The grater's bowl holder is a springy steel hoop that swings up from hanging. We need the rest that each arm lands on: 3,000 a year, one per front leg.

Measure sideways from the stand's centreline. The leg's front face is flat steel, 32 mm wide, and its outer edge is at 174 mm. The arm is 10 mm round rod. Where it passes, about 21 mm in front of its pivot, its centre runs at 187 mm. It comes up from below, and the operator has both hands on the far side of the hoop, so it must get past your part by itself, spring back over it and stay there. The arm can be spread outward by 13 mm at most, and resists with about 1.2 N per mm.

With a full bowl, each arm presses down with 400 N. It must not creep sideways off its rest. Paint will wear here and juice will reach it.

A short round rod across the leg's face, with its tip bevelled, does all three jobs: it spreads the arm, lets it snap over and carries it. I use 12 mm S235 rod, 36 mm long, so about half lies on the leg for welding.

The tip is sawn 36 degrees off square. Across 12 mm that leads the arm outward by 8.7 mm. A 10 mm rod would need 41 degrees for the same lead, and a steeper ramp jams sooner on a rough surface.

The seat is a groove 1 mm deep, turned to a 6 mm radius for the 5 mm radius of the arm and centred 4.5 mm from the tip. A narrow lip remains outside it, which holds the arm until it is lifted and spread.

At 400 N, some 13 mm outside the leg, bending is 5.1 N m, or 30 MPa. The peg is tumbled to take off the saw burr, then welded and painted.

CAD program (CadQuery, mm):

```python
"""Peg, along z from its inner end, which lies 155.5 mm from the stand's centreline; z points outward.

The ramp faces -y. On the leg that side points down, turned 35 degrees back toward the arm's pivot, to meet the rising arm.
"""

from math import radians, tan
import cadquery as cq

PEG_D = 12
PEG_L = 36
PEG_RAMP = 36
SEAT_R, SEAT_DEPTH, SEAT_BACK = 6, 1, 4.5  # the raised arm lies in a groove, and cannot slide off
PEG_MIDDLE = PEG_L - PEG_D / 2 * tan(radians(PEG_RAMP))

seat = (
    cq.Workplane("XZ")
    .moveTo(PEG_D / 2 - SEAT_DEPTH + SEAT_R, PEG_L - SEAT_BACK)
    .circle(SEAT_R)
    .revolve(360, (0, 0), (0, 1))
)
ramp = (
    cq.Workplane("XY")
    .box(2 * PEG_D, 2 * PEG_D, PEG_D, centered=(True, True, False))
    .rotate((0, 0, 0), (1, 0, 0), PEG_RAMP)
    .translate((0, 0, PEG_MIDDLE))
)
peg = cq.Workplane("XY").circle(PEG_D / 2).extrude(PEG_L).cut(seat).cut(ramp)

result = peg
```
